In a two-blade rotor head, one steel spindle runs through the hub and joins the blades. It needs an elastic seat at each end of the hub, so that it can rock a little while still carrying the drive.

The spindle is 10 mm in diameter. The hub has a pocket 22 mm across and 14 deep in each end face; the pockets' middles are 42 mm apart. Between them the bore is 15 mm, and the spindle must never touch it. A loose collar with an 18 mm flange keeps each seat in its pocket.

Peak drive torque is 41 N m at 1,300 rpm, passed by the two seats as a couple. They also share 350 N of lift. The blades' outward pull does not reach them. Expect grease, fuel and sunshine. We need 200 a year.

The couple puts 41 / 0.042 = 976 N on each seat. Lift adds 175 N square to that, which makes 992 N, or 992 / (10 × 14) = 7 MPa over the spindle's projected area. That is high for rubber, so I choose a hard grade, 90 Shore A, and fill the whole pocket. NBR stands grease and fuel. Sunshine and ozone crack it in time, and a rim 2 mm wide stays open round the collar's flange, so the compound must contain an antiozonant.

I expect the spindle to move about 0.7 mm at peak torque, against 2.5 mm of room in the hub's bore. This is an estimate, and stiffness and ageing are to be tested.

The shape is a plain ring 14 mm long. It is moulded 22.2 mm outside and 9.9 mm inside, so it is squeezed by both pocket and spindle and has no slack to hammer. Without undercuts it comes out of a simple two-plate mould, parted at one end face, which is cheap enough for 200 rings a year.

CAD program (FreeCAD, mm):

```python
"""Damper."""

import FreeCAD as App
import Part
from FreeCAD import Vector

DAMPER_D = 22
DAMPER_L = 14
SPINDLE_D = 10

damper = Part.makeCylinder((DAMPER_D + 0.2) / 2, DAMPER_L)
bore = Part.makeCylinder((SPINDLE_D - 0.1) / 2, DAMPER_L)

result = damper.cut(bore)
Part.show(result)
```
